Needed: 1,500 bodies a year for a small servo motor. Each holds the stator, leads off its heat and joins the two end pieces, which stand 85 mm apart. Taking the front end as zero, the front piece enters with a 46.17 mm spigot, 5 mm long, and M3 screws at ±14, ±21.5 mm that reach 8.6 mm in. The stator, 46.08 mm across, lies from 26 to 66 mm. The rear piece has a 45.17 mm spigot, also 5 mm long, and M2.5 screws at ±21.5, ±14 mm that reach 6 mm in. Four M5 bolt heads, 8.5 mm across, sit against the front piece on a 63 mm circle at the corners. The outside stays within 55 mm square; peak torque is 1.2 N m, and the winding may reach 145 °C.

A hollow 6063-T6 extrusion gives the 50 mm square outline and most of the hole for the price of a simple die. It is cut to 85 mm, and the bores are finished in one chucking, so both spigots and the stator share an axis.

The seat is 46.0 mm, 0.08 mm under the stator. The body is heated to 200 °C and the stack drops in from the front, through a 46.2 mm bore, onto a 0.4 mm shoulder at 66 mm. Walls at the flats are about 2 mm. In an even wall the shrink stress would be 120 MPa, but the corners are up to 5.5 mm thick and stretch less, so the flats would take about 1.7 times that, 205 MPa, on a rigid stator. The stator's 3.6 mm steel yoke gives way by about a quarter of the fit, which leaves about 155 MPa. 6063-T6 yields at 170 MPa or more, so the flats hold with little to spare, and a tighter fit would stretch them for good.

The corners are turned to 57 mm and left at 60 mm over the last 15 mm, with a 10 mm cove between. The bolt heads reach in to 27.25 mm from the axis, so four scoops cut the corners to 26.5 mm. That still leaves 3.4 mm of wall. The front threads pass 1.1 mm from the bore, the thinnest place.

The part in FreeCAD (millimetres):

```python
"""Housing. Its front end lies on z = 0 and it runs back to z = -85, so depths from the front are negative here.

HOUSING_X and STACK_X count from the motor's mounting face, 7 mm ahead of the front end.
"""

from math import asin, cos, radians, sin, sqrt, tan
import FreeCAD as App
import Part
from FreeCAD import Vector

FLANGE_T = 7
LEAD_IN = 0.5
EDGE = 0.3
BODY = 50
HOUSING_L = 85
CORNER_D = 60
WAIST_D = 57
COLLAR_L = 15  # the corners stay full over this length at the rear
COVE_R = 10
SCOOP_R, SCOOP_DEPTH = 8, 2  # room for the heads of the mounting bolts
SCOOP_L, SCOOP_SWEEP_R, SCOOP_SWEEP = 18, 30, 22  # straight, then swept through this angle
FRONT_BORE, STATOR_SEAT, REAR_BORE = 46.2, 46, 45.2
SHIELD_L = 25.5
HOUSING_X = -FLANGE_T
M25 = (2.5, 0.45, 2.9)
M3 = (3, 0.5, 3.4)
TAP_PAST, DRILL_PAST = 1, 2  # thread and hole beyond a screw's tip
SCREW_NEAR, SCREW_FAR = 14, 21.5
FLANGE_SCREW_L, FLANGE_SINK = 12, 3.6
SHIELD_SCREW_L = 25
SHIELD_SINK = 6.5
STACK_X, SHEET_T, SHEETS = -33, 0.5, 80
STACK_L = SHEETS * SHEET_T

ORIGIN, X_DIR, Z_DIR = Vector(0, 0, 0), Vector(1, 0, 0), Vector(0, 0, 1)


def corners(a, b):
    return [(a, b), (-a, b), (-a, -b), (a, -b)]


FLANGE_SCREWS = corners(SCREW_NEAR, SCREW_FAR)
SHIELD_SCREWS = corners(SCREW_FAR, SCREW_NEAR)
FLANGE_GRIP = FLANGE_SCREW_L - (FLANGE_T - FLANGE_SINK)
SHIELD_GRIP = SHIELD_SCREW_L - (SHIELD_L - SHIELD_SINK)


def half_section(points):
    """The section of a round piece from (radius, z) points."""
    return Part.Face(Part.makePolygon([Vector(r, 0, z) for r, z in points + points[:1]]))


def tapped_hole(thread, grip):
    """A blind tapped hole below z = 0: thread, tap drill and its point."""
    d, pitch, _ = thread
    core, tapped, drilled = (d - pitch) / 2, grip + TAP_PAST, grip + DRILL_PAST
    section = half_section([(0, 0), (d / 2, 0), (d / 2, -tapped), (core, -tapped), (core, -drilled), (0, -drilled - core * tan(radians(31)))])
    return section.revolve(ORIGIN, Z_DIR, 360)


COVE_L = sqrt(COVE_R ** 2 - (COVE_R - (CORNER_D - WAIST_D) / 2) ** 2)
SCOOP_AXIS_R = WAIST_D / 2 - SCOOP_DEPTH + SCOOP_R
SEAT_FROM_Z = STACK_X - HOUSING_X + 1
SEAT_TO_Z = STACK_X - STACK_L - HOUSING_X


def scoop():
    """One scoop, on +x: straight from the front, then swept out of the corner."""
    centre = Vector(SCOOP_AXIS_R, 0, -SCOOP_L)
    straight = Part.makeCylinder(SCOOP_R, SCOOP_L + 1, centre)
    section = Part.Face(Part.Wire(Part.Circle(centre, Z_DIR, SCOOP_R).toShape()))
    swept = section.revolve(centre + Vector(SCOOP_SWEEP_R, 0, 0), Vector(0, -1, 0), SCOOP_SWEEP)
    return straight.fuse(swept)


cove_end = COLLAR_L - HOUSING_L
front, seat, rear = FRONT_BORE / 2, STATOR_SEAT / 2, REAR_BORE / 2

housing = Part.makeBox(BODY, BODY, HOUSING_L, Vector(-BODY / 2, -BODY / 2, -HOUSING_L))
housing = housing.common(Part.makeCylinder(CORNER_D / 2, HOUSING_L, Vector(0, 0, -HOUSING_L)))

# the corners are turned down, and run out in a cove
cove_start = Vector(WAIST_D / 2, 0, cove_end + COVE_L)
cove_stop = Vector(CORNER_D / 2, 0, cove_end)
half_angle = asin(COVE_L / COVE_R) / 2
cove_mid = cove_start + Vector(COVE_R * (1 - cos(half_angle)), 0, -COVE_R * sin(half_angle))
outline = Part.makePolygon([cove_stop, Vector(BODY, 0, cove_end), Vector(BODY, 0, 0), Vector(WAIST_D / 2, 0, 0), cove_start])
cove = Part.Arc(cove_start, cove_mid, cove_stop).toShape()
waist = Part.Face(Part.Wire(outline.Edges + [cove]))
housing = housing.cut(waist.revolve(ORIGIN, Z_DIR, 360))

bore = half_section([
    (0, 0), (front + EDGE, 0), (front, -2 * EDGE), (front, SEAT_FROM_Z + LEAD_IN), (seat, SEAT_FROM_Z), (seat, SEAT_TO_Z),
    (rear, SEAT_TO_Z - (seat - rear)), (rear, 2 * EDGE - HOUSING_L), (rear + EDGE, -HOUSING_L), (0, -HOUSING_L)])
housing = housing.cut(bore.revolve(ORIGIN, Z_DIR, 360))

for angle in (45, 135, 225, 315):
    housing = housing.cut(scoop().rotated(ORIGIN, Z_DIR, angle))
for x, y in FLANGE_SCREWS:
    housing = housing.cut(tapped_hole(M3, FLANGE_GRIP).translated(Vector(x, y, 0)))
for x, y in SHIELD_SCREWS:
    hole = tapped_hole(M25, SHIELD_GRIP).rotated(ORIGIN, X_DIR, 180)
    housing = housing.cut(hole.translated(Vector(x, y, -HOUSING_L)))

result = housing
Part.show(result)
```
